Carry the right front caster of a small mower and let it swivel freely. When the mower is lifted, the caster must drop by 5 mm, which a switch detects. Datum: swivel axis on the ground, x rearward, y outward, z up, mm.
- Two bushes, bore 6, at z 95 to 105 and 118 to 128.
- A bought collar, 8 high, clamps on below the lower bush and takes the weight, about 15 N.
- A 6 × 2 magnet sits on top at z 136.
- The wheel, 77 across with flanks at y ±17, has a crowned tread, 74 across at y ±8 and 69 at y ±13. It turns about an axle at x 24, z 38.5. Its two bearings, bore 6, lie at y −16 to −11 and 3 to 8.
- The wheel is put on from outside; a cap over its hub leaves room up to y 16.
- The nose's underside is at z 87.
- A kerb pushes the wheel rearward with about 140 N.
- Wet grass. 4,000 a year.

Stem, arm and axle can be one rod, so a bending machine makes the whole piece from 6 mm stainless, without welds or a fork. The rod cranks 27 mm inboard below the nose, passes the wheel's rounded shoulder with 4 mm to spare and its flank with 7 mm, and turns back as the axle. That puts the wheel's middle in line with the stem, so a straight push does not twist it aside. All bends have a radius of 8 mm on the centre line, so one tool makes them.

The kerb decides the strength. At the lower bush, 57.5 mm above the axle's height at z 96, the bending stress is 140 × 57.5 / 21.2 = 380 MPa. Soft 304 would stay bent, so the rod must be hard-drawn; that it still takes such tight bends is to be tested. Because of that stress there is no groove at the lower bush; the collar clamps on plain rod.

Grooves 5 mm across take E-clips elsewhere: one 5 mm above the upper bush, which sets the drop, and one at each outer face of the wheel's bearings.

The model, in CadQuery:

```python
"""Right caster rod."""

import cadquery as cq

STEM_TOWER = 127
STEM_TOP, STEM_DROP = 136, 5  # its magnet gives the lift switch 54 mT, and 10 when the caster hangs
ROD_D, ROD_BEND, ROD_KNEE, ROD_CRANK, TRAIL = 6, 8, (82, 65), 27, 24
CASTER_R = 38.5
AXLE_BEARINGS, AXLE_END = (-16, 3), 11
CLIP_GROOVE, CLIP_T = 5, 0.7


def rod_path(side):
    """Stem, crank and axle; the crank lies inboard."""
    crank = -side * ROD_CRANK
    return [(0, 0, STEM_TOP), (0, 0, ROD_KNEE[0]), (0, crank, ROD_KNEE[1]), (TRAIL, crank, CASTER_R), (TRAIL, side * AXLE_END, CASTER_R)]


STEM_CLIP = STEM_TOWER + 1 + STEM_DROP
AXLE_CLIPS = (AXLE_BEARINGS[0] - CLIP_T, AXLE_BEARINGS[1] + 5)


def axle_plane(side):
    return cq.Plane(origin=(TRAIL, 0, CASTER_R), xDir=(1, 0, 0), normal=(0, side, 0))


def groove(plane, z):
    return (
        cq.Workplane(plane)
        .workplane(offset=z - 0.05)
        .circle(ROD_D / 2 + 0.5)
        .circle(CLIP_GROOVE / 2)
        .extrude(CLIP_T + 0.1)
    )


side = 1

path = cq.Wire.makePolygon([cq.Vector(*p) for p in rod_path(side)]).fillet(ROD_BEND)
rod = cq.Workplane("XY", origin=(0, 0, STEM_TOP)).circle(ROD_D / 2).sweep(path)

# for the E-clips
rod = rod.cut(groove(cq.Plane.XY(), STEM_CLIP))
for z in AXLE_CLIPS:
    rod = rod.cut(groove(axle_plane(side), z))

result = rod
```
